A check valve is wanted inside an air ejector. It lets air in through openings in a tube's wall, and shuts them from inside once the vacuum outside is deeper than inside, by up to 75 kPa.

Distances run from the upstream face of its seat on a nozzle: a groove 8.4 mm across and 2 wide, crossed on one side by a key 1.6 mm wide, then a 10.2 mm collar. The tube's bore is 13.8 mm at zero and 13.5 at 16.5. The openings face each other, 90° round from the key. Each side has two, about 8 mm wide, at 5.9–9.8 and 10.7–14.6. The next nozzle starts at 18.3. Behind the collar the first nozzle narrows to a 6.4 mm tube, which ends at 15.8. Two posts 2 mm wide, one on the key's side and one opposite, rise from that tube at 12.6, reach 10.2 mm across at 14.3 and run on into the next nozzle. The air carries a little oil, and the valve must react within milliseconds. 1,500 a year.

Light leaves react fastest, so ring, hinge and both leaves are one piece of nitrile rubber, which stands the oil. It is compression moulded along its axis.

The split ring has a 7.8 mm bore and grips the 8.4 mm groove. Its 1.6 mm split goes over the key, which keeps the leaves turned to the openings. On the groove the split spreads by π × 0.6 = 1.9 mm, to about 3.5 mm, so the ring can still turn about 10° either way. Opposite the split a spine runs along the bore, and a curved leaf swings from each side of it.

Each leaf runs from 4.2 to 16.5 mm and reaches 146° round from the spine. That covers the openings with at least 1.5 mm to spare along the tube and about 2.4 mm at the free edge, or 1.2 mm with the ring turned as far as the key allows. Free, the leaves stand 0.2 mm outside the bore, so they rest shut without a spring. They are 0.85 mm thick at the far end. The bar between each pair of openings backs them, so the rubber spans only about 4 mm under the full vacuum.

The part in CadQuery (millimetres):

```python
"""Second flap."""

import math
import cadquery as cq

DRAFT = 0.5
MOUTH_D = 14.8
BORE_STEP = 0.6
STEPS, SEAT = 0, 17
FLAP_AT = 5.2
RING_SEAT_W = 2
KEY_W = 1.6
FLAP_RING_D, LEAF_T, LEAF_FROM, LEAF_TO = 7.8, 0.85, 4.2, 16.5
LEAF_PRESS = 0.2  # a free leaf stands so far outside the body's bore, and so rests shut
SPINE_ARC = 18
LEAF_ARC = 146


def slope(angle):
    return math.tan(math.radians(angle))


def bore_r(at, steps):
    """Radius of the cartridge body's drafted bore, behind so many nozzle seats."""
    return (MOUTH_D - steps * BORE_STEP) / 2 - at * slope(DRAFT)


def free_r(at):
    """Outside radius of a free flap, so far from the face of its ring."""
    return bore_r(SEAT + FLAP_AT + at, STEPS + 1) + LEAF_PRESS


inner = free_r(LEAF_TO) - LEAF_T  # inside radius of the flap's leaves

# Ring and wall in one turned piece
valve = (
    cq.Workplane("XZ")
    .polyline([
        (FLAP_RING_D / 2, 0),
        (free_r(0), 0),
        (free_r(LEAF_TO), LEAF_TO),
        (inner, LEAF_TO),
        (inner, RING_SEAT_W),
        (FLAP_RING_D / 2, RING_SEAT_W),
    ])
    .close()
    .revolve(360, (0, 0, 0), (0, 1, 0))
    .rotate((0, 0, 0), (0, 0, 1), -90)
)

# A spine on the +Y side, which alone joins the wall to the ring
below_leaves = (
    cq.Workplane("XZ")
    .polyline([(inner, 0), (2 * inner, 0), (2 * inner, LEAF_FROM), (inner, LEAF_FROM)])
    .close()
    .revolve(360 - 2 * SPINE_ARC, (0, 0, 0), (0, 1, 0))
    .rotate((0, 0, 0), (0, 0, 1), 90 + SPINE_ARC)
)
valve = valve.cut(below_leaves, clean=False)

# A curved leaf to each side of the spine that presses on the body's bore
gap_x = 2 * inner * math.sin(math.radians(180 - LEAF_ARC))
gap_y = -2 * inner * math.cos(math.radians(180 - LEAF_ARC))
leaf_gap = (
    cq.Workplane("XY", origin=(0, 0, LEAF_FROM))
    .polyline([(0, 0), (-gap_x, gap_y), (gap_x, gap_y)])
    .close()
    .extrude(LEAF_TO)
)
valve = valve.cut(leaf_gap, clean=False)

# Split ring, which grips its nozzle's groove
key = cq.Workplane("XY").center(0, -inner).rect(KEY_W, 2 * inner).extrude(RING_SEAT_W)
valve = valve.cut(key, clean=False)

result = valve
```
